We need a nut that preloads the main bearings of a gearbox and also serves as the running surface for its output seal. Take the front end of the shaft's M20 x 1 thread as zero, plus toward the gears. The thread is usable to 6.0. The bearing's inner ring, bore 30 and about Ø37 outside, has its face at 7.5 and must be pressed squarely. A nitrile lip seal for a Ø35 shaft lies from 0.3 to 7.3.

The Ø16 output shaft comes out through the middle, so the nut can be tightened only from its front face, and nothing may stand ahead of zero. It carries about 1,600 N endwise and turns at up to 600 rpm, with dust and splashed water outside. Yearly need: 3,000.

The nut has two jobs: to press the bearing and to give the seal a hard, smooth track. C45 turns easily from bar, and its rim can be hardened and then plunge ground to Ø35.

A length of 7.5 mm brings the front face level with the start of the thread while the back presses the bearing ring. The seal's lip therefore runs wholly on the ground track. A 0.25 mm chamfer breaks the front edge of the rim but leaves the face at Ø34.5, and the seal's free lip is smaller than that, about 1 mm or more under Ø35. The seal must therefore be pushed on over a tapered guide sleeve, or the edge may cut its lip.

As only the front face can be reached, it has four Ø4 holes for a pin spanner, 3.5 mm deep on a Ø28 circle. Below their countersinks they leave 1.5 mm of steel to the seal track and 2 mm to the thread. Blind holes keep the bearing face whole and open no path past the seal.

The thread itself is such a path, and nothing in the nut's shape keeps it from working loose. It must go on with anaerobic locking compound all round the thread, which both holds the preload and keeps water out.

The model, in FreeCAD:

```python
"""Ring nut. Pin-spanner nut, M20 x 1. Origin in its front face."""

import math
import FreeCAD as App
import Part
from FreeCAD import Vector

LEAD = 0.3  # lead-in on bores and shaft ends
PILOT_H = 7
FRONT_BEARING_AT = 0.5
NUT_THREAD_D = 20
NUT_D, NUT_CHAMFER = 35, 0.25
NUT_L = PILOT_H + FRONT_BEARING_AT
SPANNER_CIRCLE, SPANNER_HOLE_D, SPANNER_SINK_D, SPANNER_DEEP = 28, 4, 4.7, 3.5
DRILL_POINT = 140

AXIS = Vector(0, 0, 1)


def half_section(*corners):
    """Half of a turned section, from (diameter, z) corners."""
    points = [Vector(d / 2, 0, z) for d, z in corners]
    return Part.Face(Part.makePolygon(points + points[:1]))


def point_length(d):
    return d / 2 / math.tan(math.radians(DRILL_POINT / 2))


def blind_hole(d, depth, sink_d, sink_angle=90):
    """A countersunk hole from z = 0 up to a drill's point."""
    sink = (sink_d - d) / 2 / math.tan(math.radians(sink_angle / 2))
    section = half_section((0, 0), (sink_d, 0), (d, sink), (d, depth), (0, depth + point_length(d)))
    return section.revolve(Vector(0, 0, 0), AXIS, 360)


mouth = NUT_THREAD_D + LEAD
nut = half_section(
    (mouth, 0), (NUT_D - 2 * NUT_CHAMFER, 0), (NUT_D, NUT_CHAMFER), (NUT_D, NUT_L - NUT_CHAMFER), (NUT_D - 2 * NUT_CHAMFER, NUT_L),
    (mouth, NUT_L), (NUT_THREAD_D, NUT_L - LEAD / 2), (NUT_THREAD_D, LEAD / 2)).revolve(Vector(0, 0, 0), AXIS, 360)
spanner_hole = blind_hole(SPANNER_HOLE_D, SPANNER_DEEP, SPANNER_SINK_D)
spanner_hole.translate(Vector(SPANNER_CIRCLE / 2, 0, 0))
for i in range(4):
    nut = nut.cut(spanner_hole.rotated(Vector(0, 0, 0), AXIS, i * 90))

result = nut
Part.show(result)
```
